- One design that holds either of two camera cores behind its window and presses the window's retaining ring home.
- Datum: the lens axis at the housing's front face; depths run inward.
- Front plate: its flat back is 10 deep, with M3 threads 35 to each side and 20 up and down.
- Retaining ring: level with that back, 56 inside and 62.8 outside. The window's seal pushes it inward. A heater tab comes through 22.5 below the axis.
- Cores: up to 300 g and 50 wide, undersides 38 below the axis, M3 threads at 45 and 85 deep on the centre line. Lens 40 across, its front 13 deep.
- A wiper drive fills the space from 41.5 below the axis downward, to 38 deep.
- Housing: 50 to each side of the axis at the cores' underside.
- Shocks of 3 g. 300 a year.

Two flat faces at a right angle are all that is needed: one against the front plate and ring, one under the camera. A single bend in 2 mm aluminium 5052 gives both.

The upright is 84 wide and lies on the front plate. Its 50 mm hole leaves the lens's view and the heater tab free, yet covers the ring's inner edge by 3 mm all round, so four M3 screws press window and seal home.

With the sheet 2 mm thick the lens stays 1 mm behind the upright, and the shelf's underside is 40 below the axis, 1.5 above the wiper drive. The shelf runs back to 110 deep, past both camera screws; the front one lies behind the wiper drive, so its head has room.

A 3 g shock on 300 g, 48 mm behind the upright, gives 9 × 48 / 56 = 8 MPa at the bend. Inside the sealed housing the metal stays bare.

The part in CadQuery (millimetres):

```python
"""Camera sled."""

import cadquery as cq


def corners(x, y, centre=(0, 0)):
    return [(centre[0] + i * x, centre[1] + j * y) for i in (-1, 1) for j in (-1, 1)]


CLEAR = {3: 3.4, 4: 4.5, 5: 5.5, 6: 6.6, 8: 9}
FACE_T = 10
WINDOW_D = 52
SLED_W, SLED_T, SLED_DROP, SLED_SCREWS, CORE_SCREWS = 84, 2, 38, corners(35, 20), [(0, -45), (0, -85)]
SLED_BEND = 2  # inside radius
SLED_FRONT, SLED_END, SLED_BOTTOM = -SLED_DROP - SLED_T, 35, -110


def make_camera_sled():  # its upright presses the window ring
    outer = (SLED_FRONT, -FACE_T)
    inner = (-SLED_DROP, -FACE_T - SLED_T)
    return (
        cq.Workplane("YZ")
        .polyline([
            outer,
            (SLED_END, -FACE_T),
            (SLED_END, -FACE_T - SLED_T),
            inner,
            (-SLED_DROP, SLED_BOTTOM),
            (SLED_FRONT, SLED_BOTTOM),
        ])
        .close()
        .extrude(SLED_W / 2, both=True)
        .edges("|X").edges(cq.selectors.NearestToPointSelector((0, *inner)))
        .fillet(SLED_BEND)
        .edges("|X").edges(cq.selectors.NearestToPointSelector((0, *outer)))
        .fillet(SLED_BEND + SLED_T)
        .copyWorkplane(cq.Workplane("XY", origin=(0, 0, -FACE_T)))
        .hole(WINDOW_D - 2, SLED_T)
        .copyWorkplane(cq.Workplane("XY", origin=(0, 0, -FACE_T)))
        .pushPoints(SLED_SCREWS)
        .hole(CLEAR[3], SLED_T)
        .copyWorkplane(cq.Workplane("XZ", origin=(0, SLED_FRONT, 0)))
        .pushPoints(CORE_SCREWS)
        .hole(CLEAR[3], SLED_T)
    )


result = make_camera_sled()
```
